- Job: the inner end fitting of a drone's folding rotor arm.
- Datum: arm axis at the joint face; x outward, y across, z up.
- Root fitting: flat stop face at x = 0; fork with 12.3 mm free between linings, closed by disc springs (1600 N) to 12 mm, centred; 8 mm hinge pin along y at z = -34.
- The arm folds 80° down, until it meets a face of the root 8.3 mm behind the pin's axis.
- A tongue of the root lies above, underside at z = 27.5. An M8 lock screw comes through it at x = 14 and reaches 10.5 mm further; it is undone at every stowing.
- Arm tube: 30 mm outside, on the axis, located by a 4 x 36 mm spring pin.
- Arm skin: 31.8 mm inside radius at x = 0, narrowing 1.6° per side; bonded to this part. It is notched below for the hinge, 36 mm wide to x = 10 and 14 mm wide to x = 28, and above for the tongue, 28 mm wide to x = 28.
- Three leads pass at y = -22 to -13, below z = -18.
- Load: 81 N up at x = 428. Outdoors. 300 a year.

The tube's moment has to reach the stop face and the pin without play, so socket, flange and eye are milled as one piece of 6061-T6. The socket is 35 mm across and bored 30.25 mm, which leaves a film of glue round the tube. The tube seats on a 3 mm shoulder and is held over 29 mm. Its spring pin crosses level at x = 23, where vertical bending stresses the tube least.

A 5 mm flange fills the skin with a glue gap of 0.1 to 0.24 mm. I cut it off at z = -17.5 so that the leads pass under it. A 12 mm rib runs down to the eye, and a flat heel below the eye stops the fold at 80°. The lock screw is worked daily and would wear an aluminium thread, so a 16 mm wide pad on top has a 10 mm hole for a steel insert.

The model, in CadQuery:

```python
"""Arm knuckle."""

import math
import cadquery as cq


def sin(degrees):
    return math.sin(math.radians(degrees))


def cos(degrees):
    return math.cos(math.radians(degrees))


def tan(degrees):
    return math.tan(math.radians(degrees))


def polar(r, bearing):
    return r * cos(bearing), r * sin(bearing)


LEAD_IN = 0.5
ARM_D, ARM_TAPER, ARM_WALL = 66, 1.6, 1.2
ROOT_FILLET = 4.5
PIN_Z = -34
PIN_D = 8
LUG_R = 8
FOLD_ANGLE = 80
LUG_W = 12
LUG_PLAY = 0.1
FORK_BACK = 8.3
TONGUE_Z = 27.5
LOCK_X = 14
LOCK_INSERT = (10, 11)
KNUCKLE_L, KNUCKLE_PIN_X, FLANGE_T, FLANGE_CUT, GLUE_GAP = 32, 23, 5, -17.5, 0.1
SOCKET_W, SOCKET_R, PAD_W, KNUCKLE_FILLET, KNUCKLE_CHAMFER, KNUCKLE_BORE = 35, 13, 16, 5.5, 4, 24
HEEL_START, HEEL_L, HEEL_R, RIB_Z = 3, 9.5, 4, -25
TUBE_D = 30
TUBE_START = 3
TUBE_PLAY = 0.25  # on the diameter, where a stock tube is bonded
TUBE_PIN = (4, 36)  # a spring pin at each end of the tube sets the rotor's tilt without play


def knuckle_side():
    """Seen from the side, as (x, z). The flat heel under the eye meets the back of the fork when the arm is folded."""
    pin = cq.Vector(0, PIN_Z)
    normal, along = cq.Vector(*polar(1, 180 + FOLD_ANGLE)), cq.Vector(*polar(1, 270 + FOLD_ANGLE))
    heel = [(pin + normal * FORK_BACK + along * s).toTuple()[:2] for s in (HEEL_START, HEEL_L)]
    run_out = (pin + cq.Vector(*polar(LUG_R, 178 + FOLD_ANGLE))).toTuple()[:2]
    top = TONGUE_Z - LUG_PLAY
    return (
        cq.Workplane("XZ")
        .moveTo(0, PIN_Z + LUG_R)
        .threePointArc((-LUG_R, PIN_Z), run_out)
        .lineTo(*heel[0])
        .lineTo(*heel[1])
        .lineTo(KNUCKLE_L, RIB_Z)
        .lineTo(KNUCKLE_L, top)
        .lineTo(KNUCKLE_CHAMFER, top)
        .lineTo(0, top - KNUCKLE_CHAMFER)
        .close()
        .extrude(ARM_D, both=True)
        .edges("|Y")
        .edges(cq.selectors.NearestToPointSelector((0, 0, PIN_Z + LUG_R)))
        .fillet(KNUCKLE_FILLET)
        .edges("|Y")
        .edges(cq.selectors.NearestToPointSelector((heel[1][0], 0, heel[1][1])))
        .fillet(HEEL_R)
    )


def bar(width, low, high, length):
    """A rectangular bar along the arm, between two heights."""
    return cq.Workplane("YZ").center(0, (low + high) / 2).rect(width, high - low).extrude(length)


def knuckle_body(flange, length):
    """Seen along the arm, as (y, z): the tube's socket or the flange, with the lock's pad and the hinge's rib."""
    top, low = TONGUE_Z - LUG_PLAY, PIN_Z - LUG_R - 2.5
    if flange:
        body = (
            cq.Workplane("YZ")
            .circle(ARM_D / 2 - ARM_WALL - FLANGE_T * tan(ARM_TAPER) - GLUE_GAP)
            .extrude(length)
            .intersect(bar(ARM_D, FLANGE_CUT, top, length))
        )
    else:
        body = (
            cq.Workplane("YZ")
            .rect(SOCKET_W, SOCKET_W)
            .extrude(length)
            .edges("|X")
            .fillet(SOCKET_R)
            .union(bar(PAD_W, 0, top, length))
        )
    # the roots of the rib and the pad
    roots = cq.selectors.BoxSelector((0, -10, -18), (length, 10, 18))
    return body.union(bar(LUG_W, low, 0, length)).edges("|X").edges(roots).fillet(ROOT_FILLET)


eye = bar(LUG_W, PIN_Z - LUG_R - 2.5, PIN_Z + LUG_R, -LUG_R)

knuckle = (
    knuckle_body(True, FLANGE_T)
    .union(knuckle_body(False, KNUCKLE_L))
    .union(eye)
    .intersect(knuckle_side())
)

bore = (TUBE_D + TUBE_PLAY) / 2
socket = (
    cq.Workplane("XY")
    .polyline([
        (0, 0),
        (0, KNUCKLE_BORE / 2),
        (TUBE_START, KNUCKLE_BORE / 2),
        (TUBE_START, bore),
        (KNUCKLE_L - LEAD_IN, bore),
        (KNUCKLE_L, bore + LEAD_IN),
        (KNUCKLE_L, 0),
    ])
    .close()
    .revolve(360, (0, 0, 0), (1, 0, 0))
)
hinge_pin = cq.Workplane("XZ").center(0, PIN_Z).circle(PIN_D / 2).extrude(ARM_D, both=True)
tube_pin = cq.Workplane("XZ").center(KNUCKLE_PIN_X, 0).circle(TUBE_PIN[0] / 2).extrude(ARM_D, both=True)
lock = cq.Workplane("XY").center(LOCK_X, 0).circle(LOCK_INSERT[0] / 2).extrude(TONGUE_Z)

result = knuckle.cut(socket).cut(hinge_pin).cut(tube_pin).cut(lock)
```
